This clear, single-use cup holds a porous film in a culture well; 2,000,000 are needed a year, for watery media and ethanol at 4 to 37 °C after gamma sterilisation. Taking the film's seat as height zero, a 9.2 mm PET disc, placed within 0.1 mm of centre, must seal all round a 6.4 mm opening over at least 1.3 mm and take a 0.5 N swab, while the well's mouth lies at 17.0 mm, its bore is 15.6 to 16.2 mm and the next well is 19.3 mm away, centre to centre, with lips on the plate that keep neighbouring cups' supports apart. The cup may rise 1 mm above the mouth, must stay seated when pushed aside, bears 1 N on any one support, leaves 1 mm to the wall at the lower liquid's surface, 6.2 mm up, and lets a pipette tip pass that tapers from 2 mm at the mouth to 0.8 mm, 15 mm lower.

The cup has to hang, seal and leave a way past, all at a consumable's price, so it is one injection moulding in clear medical polystyrene, which flows into thin tabs.

- **Tabs:** four, 0.5 mm thick, with undersides at 17.0 mm. Their 18.4 mm circle fits the pitch with 0.9 mm to spare; two cups pushed towards each other could use that up, and there the plate's lips keep the tabs apart.
- **Cone:** 6° a side. With the rim against the well, (17 − 6.2) × tan 6° leaves 1.1 mm at the liquid.
- **Seat:** the 1.0 mm wall funnels in to the 6.4 mm opening. The land is flat to 9.46 mm, so a disc 0.1 mm off centre stays on it.
- **Pipette path:** 4.2 mm gaps between tabs, with flats below. Pads inside keep the wall near 1 mm.
- **Lugs:** a 14.6 mm span stops the shift while every tab still overlaps a 16.2 mm mouth by about 0.2 mm.

The lugs lie beneath the gaps, so core blades can form their tops and the mould needs no slides. Gap sides have 3° of draft where the halves shut.

The model, in CadQuery:

```python
"""Housing."""

import cadquery as cq
from math import acos, cos, radians, sin, tan

HEIGHT = 17.5
RIM_D = 13.5
TAPER = 6
WALL = 1
DRAFT = 0.5  # on the flats and pads
OPENING_D = 6.4  # 0.3 cm2 of growth area
LIP_H = 0.3
SHOULDER_D, SHOULDER_Z = 7.6, 0.8  # keeps the ring nearly as thin as the wall, against sink in the land
FUNNEL_Z = 2.5
FOOT_FILLET = 0.2
TAB_CIRCLE_D = 18.4
TAB_T = 0.5
TAB_ROOT_W = 12.9
TAB_SIDE_ANGLE = 12.5
TAB_CORNER = 0.3
TAB_DRAFT = 5
TAB_FILLET = 0.25  # under the tabs
GAP_W = 4.2
GAP_DRAFT = 3  # the mould's halves shut on each other along these sides
FLAT_X = 5.9
PAD_X = FLAT_X - WALL
PAD_W = 4.3
PAD_BEVEL = 45
LUG_Z = 9.4
LUG_SPAN = 14.6  # in wells from 15.6 mm the cone meets the wall before both lugs can wedge
LUG_W = 1.1
LUG_UP, LUG_DOWN = 1.3, 1.2
LUG_DRAFT = 6
MARK_DEPTH = 0.05
EJECTOR_D = 2.2
EJECTOR_X, EJECTOR_Y = 6.1, 3.85
SCAR_Z = 12.5
SCAR_W, SCAR_H = 1, 2
SCAR_RIDGE_W = 0.25
SCAR_RISE, SCAR_FLOOR = 0.1, 0.02  # above the cone; low enough for the cavity to strip over


def outer_r(z):
    return RIM_D / 2 - (HEIGHT - z) * tan(radians(TAPER))


def inner_r(z):
    return outer_r(z) - WALL


def flat_face():
    """One flat, from the rim down to the middle of its lug."""
    length = (HEIGHT - LUG_Z) / cos(radians(DRAFT))
    low_x = FLAT_X + length * sin(radians(DRAFT))
    low_y = GAP_W / 2 - length * tan(radians(GAP_DRAFT))
    points = [
        cq.Vector(FLAT_X, -GAP_W / 2, HEIGHT),
        cq.Vector(low_x, -low_y, LUG_Z),
        cq.Vector(low_x, low_y, LUG_Z),
        cq.Vector(FLAT_X, GAP_W / 2, HEIGHT),
    ]
    return cq.Face.makeFromWires(cq.Wire.makePolygon(points, close=True))


def pipette_gaps():
    """The two channels that run down between the tabs and along the flats."""
    gap = cq.Workplane(obj=cq.Solid.extrudeLinear(flat_face(), cq.Vector(TAB_CIRCLE_D / 4, 0, 0)))
    return gap.union(gap.mirror("YZ"))


def ejector_marks():
    """A shallow round mark on top of each tab."""
    return (
        cq.Workplane("XY", origin=(0, 0, HEIGHT))
        .rarray(2 * EJECTOR_X, 2 * EJECTOR_Y, 2, 2)
        .circle(EJECTOR_D / 2)
        .extrude(-MARK_DEPTH)
    )


def gate_scar():
    """A closed oval on the wall: a low ridge, bevelled at 45 degrees on both flanks, round a flat middle."""
    wall = cq.Plane(
        origin=(0, -outer_r(SCAR_Z), SCAR_Z),
        xDir=(1, 0, 0),
        normal=(0, -cos(radians(TAPER)), -sin(radians(TAPER))),
    )
    ridge = (
        cq.Workplane(wall)
        .workplane(offset=-SCAR_RISE)
        .ellipse(SCAR_W / 2 + SCAR_RISE, SCAR_H / 2 + SCAR_RISE)
        .workplane(offset=2 * SCAR_RISE)
        .ellipse(SCAR_W / 2 - SCAR_RISE, SCAR_H / 2 - SCAR_RISE)
        .loft()
    )
    middle_w, middle_h = SCAR_W / 2 - SCAR_RIDGE_W, SCAR_H / 2 - SCAR_RIDGE_W
    middle = (
        cq.Workplane(wall)
        .workplane(offset=SCAR_FLOOR)
        .ellipse(middle_w + SCAR_FLOOR, middle_h + SCAR_FLOOR)
        .workplane(offset=2 * SCAR_RISE - SCAR_FLOOR)
        .ellipse(middle_w + 2 * SCAR_RISE, middle_h + 2 * SCAR_RISE)
        .loft()
    )
    return ridge.cut(middle)


def bore():
    """The inside of the cup, down through the base ring."""
    lip_r = OPENING_D / 2 + LIP_H * tan(radians(TAPER))
    room = (
        cq.Workplane("XZ")
        .polyline([
            (0, 0), (OPENING_D / 2, 0), (lip_r, LIP_H), (SHOULDER_D / 2, SHOULDER_Z),
            (inner_r(FUNNEL_Z), FUNNEL_Z), (inner_r(HEIGHT), HEIGHT), (0, HEIGHT),
        ])
        .close()
        .revolve(360, (0, 0, 0), (0, 1, 0))
    )

    # Pads with bevelled sides, which fade into the cone
    back_y = PAD_W / 2 + WALL
    front_y = back_y - WALL / tan(radians(PAD_BEVEL))
    pad = (
        cq.Workplane("XY", origin=(0, 0, HEIGHT / 2))
        .polyline([(PAD_X, -front_y), (PAD_X + WALL, -back_y), (PAD_X + WALL, back_y), (PAD_X, front_y)])
        .close()
        .extrude(HEIGHT / 2, taper=DRAFT)
    )
    return room.cut(pad).cut(pad.mirror("YZ"))


housing = (
    cq.Workplane(obj=cq.Solid.makeCone(outer_r(0), outer_r(HEIGHT), HEIGHT))
    .faces("<Z")
    .edges()
    .fillet(FOOT_FILLET)
)

# Two flanges with arc ends
tip_x, root_y = TAB_CIRCLE_D / 2, TAB_ROOT_W / 2
corner_angle = radians(90 - TAB_SIDE_ANGLE) - acos(root_y * cos(radians(TAB_SIDE_ANGLE)) / tip_x)
corner_x, corner_y = tip_x * cos(corner_angle), tip_x * sin(corner_angle)
outline = (
    cq.Workplane("XY")
    .moveTo(0, -root_y)
    .lineTo(corner_x, -corner_y)
    .threePointArc((tip_x, 0), (corner_x, corner_y))
    .lineTo(0, root_y)
    .lineTo(-corner_x, corner_y)
    .threePointArc((-tip_x, 0), (-corner_x, -corner_y))
    .close()
    .val()
)
flanges = cq.Sketch().face(outline).vertices("<X or >X").fillet(TAB_CORNER)
housing = housing.union(
    cq.Workplane(cq.Plane(origin=(0, 0, HEIGHT), xDir=(1, 0, 0), normal=(0, 0, -1)))
    .placeSketch(flanges)
    .extrude(TAB_T, taper=TAB_DRAFT)
)

# Flats, let into the cone at the top and proud of it at their lower corners; the gaps part the flanges into four tabs
flat = cq.Workplane(obj=cq.Solid.extrudeLinear(flat_face(), cq.Vector(-WALL, 0, 0)))
housing = housing.union(flat).union(flat.mirror("YZ")).cut(pipette_gaps())
housing = (
    housing.edges("%CIRCLE")
    .filter(lambda e: abs(e.radius() - outer_r(HEIGHT - TAB_T)) < 0.01)
    .fillet(TAB_FILLET)
)

# Lugs, widest at the parting line
for direction, rise in ((1, LUG_UP), (-1, LUG_DOWN)):
    housing = housing.union(
        cq.Workplane(cq.Plane(origin=(0, 0, LUG_Z), xDir=(1, 0, 0), normal=(0, 0, direction)))
        .rect(LUG_SPAN, LUG_W)
        .extrude(rise, taper=LUG_DRAFT)
    )

housing = housing.union(gate_scar())

housing = housing.cut(bore()).cut(ejector_marks())

result = housing
```
